The therapist's hand controller on an exoskeleton has a 5 mm cord, 1.2 m long. When parked, the cord should hang on the back panel in two loops, which means three passes side by side, and come free with one hand. This part holds it. The panel is upright, with two M4 tapped holes, one 22 mm above the other. Measured from a point 12 mm above the lower hole, a stop button sits 50 mm to the right and 128 mm down. It stands 19 mm proud of the panel, and the hanging loops must stay in front of it. A snagged cord may pull with 50 N before it slips out. One per unit, 100 a year.

The cord must snap in and out thousands of times, so the holder should give a little. PA12 does, and powder printing makes the undercut ways in one piece.

A 12 x 34 mm foot, 4 mm thick, takes the two screws. From it an 8 mm wide stem stands out, with three ways at 24, 32 and 40 mm from the panel. The nearest cord's underside is then more than 21 mm out, and passes in front of the 19 mm stop button.

Each way is a 4.7 mm bore, which grips the 5 mm cord lightly, with a 4 mm mouth on top. The cord is pushed down into it, and its own weight keeps it there.

The weak place is the stem under the innermost way, where 4.65 mm of depth is left. With 50 N on the outermost way, 16 mm further out, it sees 800 / 29 = 28 MPa, which PA12 stands.

CAD program (FreeCAD, mm):

```python
"""Cord holder. The cord's loops snap into its three ways from above. Y points up, and Z out of the panel."""

import math
import FreeCAD as App
import Part
from FreeCAD import Vector

CABLE_SQUEEZE = 0.3
CORD_D = 5
CORD_WAYS = (24, 32, 40)
CORD_SCREWS = (-12, 10)
CLEAR = {3: 3.4, 4: 4.5, 5: 5.5, 6: 6.6, 8: 9}


def pad(x0, x1, y0, y1, r, start, end):
    """A block from start to end in Z, with its upright edges rounded."""
    box = Part.makeBox(x1 - x0, y1 - y0, end - start, Vector(x0, y0, start))
    upright = [e for e in box.Edges if e.BoundBox.ZLength > (end - start) / 2]
    return box.makeFillet(r, upright)


def cord_way(z):
    """A round way along X with a narrower mouth towards +Y."""
    r = (CORD_D - CABLE_SQUEEZE) / 2
    half = 0.4 * CORD_D
    y = math.sqrt(r**2 - half**2)
    low, high = Vector(-5, y, z - half), Vector(-5, y, z + half)
    low_end, high_end = Vector(-5, 5, z - half), Vector(-5, 5, z + half)
    wire = Part.Wire([
        Part.Arc(high, Vector(-5, -r, z), low).toShape(),
        Part.LineSegment(low, low_end).toShape(),
        Part.LineSegment(low_end, high_end).toShape(),
        Part.LineSegment(high_end, high).toShape(),
    ])
    return Part.Face(wire).extrude(Vector(10, 0, 0))


HOLDER_FOOT = 4

foot = pad(-6, 6, CORD_SCREWS[0] - 6, CORD_SCREWS[1] + 6, 4, 0, HOLDER_FOOT)
post = pad(-4, 4, -7, 4, 1.5, HOLDER_FOOT, CORD_WAYS[-1] + 5)
part = foot.fuse(post).removeSplitter()
for z in CORD_WAYS:
    part = part.cut(cord_way(z))
for y in CORD_SCREWS:
    part = part.cut(Part.makeCylinder(CLEAR[4] / 2, HOLDER_FOOT, Vector(0, y, 0)))

result = part
Part.show(result)
```
